A small hinged paper guide beside a copier's fuser swings on this stud, moved by hand when a jam is cleared. The stud stands on the outer face of a 2 mm galvanised side plate with a 6.1 mm hole, and the guide's eye, made for an 8 mm journal, lies directly against the plate and reaches 9 mm out from it. Allow for a hand load of 50 N across at 8 mm from the plate and for warm surroundings; the yearly need is 6,000.

The eye lies against the plate, which rules out a collar. The 8 mm journal therefore forms its own shoulder, a ring about 0.95 mm wide round the 6.1 mm hole.

I head the stud from 8 mm C10C wire. The tail is extruded down to 6 mm, and nothing has to be upset to a larger diameter before assembly. Once through the plate, the tail is staked to a hollow head 8.5 mm wide and 0.7 mm high.

The journal is 10 mm long, 1 mm more than the eye, with a 0.5 mm chamfer to lead the eye on. If the tail alone took the hand load, it would see 50 × 8 / 21 mm³ = 19 MPa, so the small shoulder is enough. Nickel plating protects the surface.

The part in CadQuery (millimetres):

```python
"""Hinge stud."""

import cadquery as cq

PLATE_T = 2
HINGE_STUD_D = 8
HINGE_STUD_L = 10
END_CHAMFER = 0.5
BIG_TAIL = (6, 8.5, 0.7)


def chamfered_end(d, z, c=END_CHAMFER):
    return [(d / 2, z - c), (d / 2 - c, z), (0, z)]


def staked(tail, blank=False):
    """The tail that passes the plate below z = 0: with its hollow head as staked, or as it is made."""
    d, head_d, head_h = tail
    r = d / 2
    z = -PLATE_T - head_h * ((head_d / d) ** 2 if blank else 1)
    hollow = [(0, z + r / 2), (0.45 * r, z + 0.4 * r), (0.6 * r, z)]
    if blank:
        return [*hollow, (r - 0.3, z), (r, z + 0.3), (r, 0)]
    return [*hollow, (head_d / 2 - 0.2, z), (head_d / 2, z + 0.2), (head_d / 2, -PLATE_T), (r, -PLATE_T), (r, 0)]


HINGE_STUD_PROFILE = [(HINGE_STUD_D / 2, 0), *chamfered_end(HINGE_STUD_D, HINGE_STUD_L)]
blank = False
profile = staked(BIG_TAIL, blank) + HINGE_STUD_PROFILE

result = (
    cq.Workplane("XZ")
    .polyline(profile)
    .close()
    .revolve(360, (0, 0, 0), (0, 1, 0))
)
```
